We need 2,000 a year of the inlet half of a gas check valve. It takes the supply tube on top and gives the poppet its seat. The datum is the joint face at the bottom.

- Below: a body 16.8 mm outside with a 14 mm chamber; its 15.37 mm spigot rises 0.6. The joint is permanent and gas-tight.
- Poppet, shut: O-ring centred at 3.4, 7.25 mm outside, cord 1.5, sealing on about 7 mm. Its 8.8 mm collar has its top at 2.7 and must meet metal after 0.3 mm more lift.
- Inlet: tip at 32.5; 9/16-18 UNF; bore 4.6; bead on 7.85, 0.4 proud; nose 12.2 for 4.8; 15.7 free for the nut.
- Two 3 mm hexagon keys pass vertically, 10.9 mm either side of the axis.

A spanner holds this part against 30 N m, and its grip must end up square to the flange below. Dry chlorine, 0.7 MPa, no lubricant.

The seat has to centre a dry ring, so it is a 60 degree cone from 7.9 mm to the 4.6 mm bore. The flat roof round it, at 3.0, stops the collar after 0.3 mm, with the cord squeezed about 11%. The cone ends under 6 mm from the joint face, so a short boring bar cuts it in the same chucking as the face and the 15.4 mm locating bore.

316L bar suits the gas and the weld; it is turned from both ends, milled, drilled and electropolished. The barrel is 16.8 mm over a 14 mm chamber, a 1.4 mm wall to weld through.

The spanner gets a 17 mm hexagon. Two of its corners point at the keys; left full, they would reach 9.8 mm from the axis, but a key's corner comes in to 9.17, so the corners are turned to 18 mm diameter. A blind 1 mm hole in the barrel lets the welding fixture set the flats square. Behind the thread is a 2.2 mm relief with a 0.8 mm fillet.

CAD program (CadQuery, mm):

```python
"""Upper body, inlet up; z = 0 lies 22 mm below the joint face."""

from math import cos, radians, tan
import cadquery as cq

HEIGHT = 54.5
BORE = 4.6
PORT_D = 14.29
PORT_L = 15.7
NOSE_D, NOSE_L, NOSE_CHAMFER = 12.2, 4.8, 1.2
BEAD_D, BEAD_H, BEAD_W, DISH = 7.85, 0.4, 1.6, 0.4
PORT_RELIEF_L, PORT_FILLET = 2.2, 0.8
BARREL_D = 16.8
HEX_AF, HEX_D, HEX_Z, HEX_CHAMFER = 17, 18, 31.5, 0.4
JOINT_Z = 22
LOCATING_D = 15.4
SPIGOT_H = 0.6
SPIGOT_CHAMFER = 0.15
CHAMBER_D = 14
ROOF_Z = 25
CHAMBER_FILLET = 1
INDEX_D, INDEX_Z, INDEX_ANGLE = 1, 26, 190
INDEX_DEPTH = 0.8
SEAT_D, SEAT_ANGLE = 7.9, 60
TAPER = tan(radians(SEAT_ANGLE / 2))
SPIGOT_TOP = JOINT_Z + SPIGOT_H
THROAT_Z = ROOF_Z + (SEAT_D - BORE) / 2 / TAPER
HEX_TOP, NOSE_Z, FACE_Z = HEIGHT - PORT_L, HEIGHT - NOSE_L, HEIGHT - BEAD_H
PORT_CHAMFER = (PORT_D - NOSE_D) / 2
PORT_THREAD_Z = HEX_TOP + PORT_RELIEF_L

# barrel, hexagon's round, relief, thread, nose and bead
body = (
    cq.Workplane("XZ")
    .moveTo((BEAD_D - BEAD_W) / 2, FACE_Z)
    .lineTo(BORE / 2, FACE_Z - DISH)
    .lineTo(BORE / 2, JOINT_Z)
    .lineTo(BARREL_D / 2, JOINT_Z)
    .lineTo(BARREL_D / 2, HEX_Z)
    .lineTo(HEX_D / 2, HEX_Z + HEX_CHAMFER)
    .lineTo(HEX_D / 2, HEX_TOP - HEX_CHAMFER)
    .lineTo(BARREL_D / 2, HEX_TOP)
    .lineTo(NOSE_D / 2 + PORT_FILLET, HEX_TOP)
    .tangentArcPoint((NOSE_D / 2, HEX_TOP + PORT_FILLET), relative=False)
    .lineTo(NOSE_D / 2, PORT_THREAD_Z)
    .lineTo(PORT_D / 2, PORT_THREAD_Z + PORT_CHAMFER)
    .lineTo(PORT_D / 2, NOSE_Z - PORT_CHAMFER)
    .lineTo(NOSE_D / 2, NOSE_Z)
    .lineTo(NOSE_D / 2, FACE_Z - NOSE_CHAMFER)
    .lineTo(NOSE_D / 2 - NOSE_CHAMFER, FACE_Z)
    .lineTo((BEAD_D + BEAD_W) / 2, FACE_Z)
    .threePointArc((BEAD_D / 2, HEIGHT), ((BEAD_D - BEAD_W) / 2, FACE_Z))
    .close()
    .revolve(360, (0, 0, 0), (0, 1, 0))
)

# spanner flats
flats = (
    cq.Workplane("XY", origin=(0, 0, HEX_Z))
    .circle(HEX_D)
    .polygon(6, HEX_AF / cos(radians(30)))
    .extrude(HEX_TOP - HEX_Z)
)

# locating bore, chamber and seat
inside = (
    cq.Workplane("XZ")
    .moveTo(0, JOINT_Z)
    .lineTo(LOCATING_D / 2 + SPIGOT_CHAMFER, JOINT_Z)
    .lineTo(LOCATING_D / 2, JOINT_Z + SPIGOT_CHAMFER)
    .lineTo(LOCATING_D / 2, SPIGOT_TOP)
    .lineTo(CHAMBER_D / 2, SPIGOT_TOP)
    .lineTo(CHAMBER_D / 2, ROOF_Z - CHAMBER_FILLET)
    .tangentArcPoint((CHAMBER_D / 2 - CHAMBER_FILLET, ROOF_Z), relative=False)
    .lineTo(SEAT_D / 2, ROOF_Z)
    .lineTo(BORE / 2, THROAT_Z)
    .lineTo(0, THROAT_Z)
    .close()
    .revolve(360, (0, 0, 0), (0, 1, 0))
)

index = (
    cq.Workplane("YZ", origin=(BARREL_D / 2, 0, INDEX_Z))
    .circle(INDEX_D / 2)
    .extrude(-INDEX_DEPTH)
    .rotate((0, 0, 0), (0, 0, 1), INDEX_ANGLE)
)

result = body.cut(flats).cut(inside).cut(index)
```
